- One of two hinged blades on a drone rotor that turns clockwise, seen from above.
- Pivot: a screw shoulder of 2.4 mm diameter, 5.5 mm from the shaft. Between the hub's top (z = 0) and the screw's head there is 1.5 mm. The blade must swing freely, so that it folds for carrying and gives way when it hits something.
- Reach: the tip runs at 58 mm from the shaft.
- Lift: the pair gives 38 g at 7,200 rpm in hover and 82 g at 10,500 rpm flat out.
- Room: folded, a fixed surface lies 2.6 mm above the hub's top, a second folded arm 1.5 mm above it over the blade's outer half, with a lamp window that comes down to 0.9 mm over the last 12 mm, and the rotor's own arm 6.7 mm below it. The motor's bell, 19 mm across, lies 1 mm below the hub's top.
- Expect strikes on furniture and fingers.
- Needed: 400,000 a year, all alike in balance.

Strikes call for a plastic that bends before it breaks, and the quantity for moulding: PA6. The blade weighs about 0.5 g.

At 10,500 rpm (1,100 rad/s), with its mass centred about 30 mm out, it pulls 0.0005 × 0.030 × 1,100² = 18 N on the pivot. The root is a 7 mm disc, 1.3 mm thick, with a 2.6 mm bore. That leaves 4.4 × 1.3 = 5.7 mm² beside the hole, and about 3 MPa. There is 0.1 mm of play round the shoulder and on each face, so the blade swings out by itself.

Seen from above, the chord grows to 12.4 mm at mid-span, where the pitch is 19°, and the pitch falls to 12° at the tip, which moves faster. At mid-span the middle of the chord line lies 1.5 mm below the hub's top. With that, its raised leading edge stays less than 2 mm above the hub and passes the surface above it when folded. From mid-span outward it stays less than 1 mm above the hub, and over the last 12 mm less than 0.5 mm, so it passes the second arm and its lamp window too. Up to 9 mm from the pivot the pitch is 9° at most, which keeps the trailing edge above the motor's bell.

The model, in FreeCAD:

```python
"""Blade B."""

import math
import FreeCAD as App
import Part
from FreeCAD import Vector

PIVOT_D = 2.4
ROOT_D = 7.0
ROOT_H = 1.3
ROOT_PLAY = 0.1
BLADE = [(2, 2.4, -2.4, 0, 0.75, 1.1), (9, 3.9, -4.4, 9, 0.7, 1.15), (17, 5.6, -6.6, 19, -0.9, 1.1), (26, 5.8, -6.6, 19, -1.5, 1.0),
         (35, 5.0, -5.8, 17, -1.4, 0.9), (43, 3.7, -4.9, 15, -1.1, 0.85), (49, 2.2, -4.0, 13, -0.9, 0.8), (52.5, 0.2, -3.0, 12, -0.8, 0.75)]  # x, leading y, trailing y, pitch, height, thickness
BLADE_EDGE = 0.62


def blade_line(row, share):
    """A point of a blade section's mean line, from the trailing (0) to the leading edge (1)."""
    x, lead, trail, pitch, height, _ = row
    chord = lead - trail
    return Vector(x, trail + share * chord, height + chord * ((share - 0.5) * math.tan(math.radians(pitch)) + 0.012 * pitch * share * (1 - share)))


def spline(points, shares):
    """A spline edge through the points, at the given parameters."""
    curve = Part.BSplineCurve()
    curve.interpolate(Points=points, Parameters=list(shares))
    return curve.toShape()


def make_blade_a():
    """The blade of a counter-clockwise rotor, about its pivot."""
    sections = []
    for row in BLADE:
        swell = lambda share: Vector(0, 0, (BLADE_EDGE + (row[5] - BLADE_EDGE) * math.sin(math.pi * share ** 1.4)) / 2)
        shares = (0.0, 0.25, 0.5, 0.75, 1.0)
        upper = [blade_line(row, s) + swell(s) for s in shares]
        lower = [blade_line(row, s) - swell(s) for s in shares]
        sections.append(Part.Wire([
            spline(upper, shares),
            Part.LineSegment(upper[-1], lower[-1]).toShape(),
            spline(lower[::-1], shares),
            Part.LineSegment(lower[0], upper[0]).toShape(),
        ]))
    blade = Part.makeLoft(sections, True, False, False, 8)  # solid, smooth, open, up to degree 8
    base = Vector(0, 0, ROOT_PLAY)
    root = Part.makeCylinder(ROOT_D / 2, ROOT_H, base)
    root = root.cut(Part.makeCylinder(PIVOT_D / 2 + ROOT_PLAY, ROOT_H, base))
    return blade.fuse(root)


piece = make_blade_a()

result = piece.mirror(Vector(0, 0, 0), Vector(0, 1, 0))
Part.show(result)
```
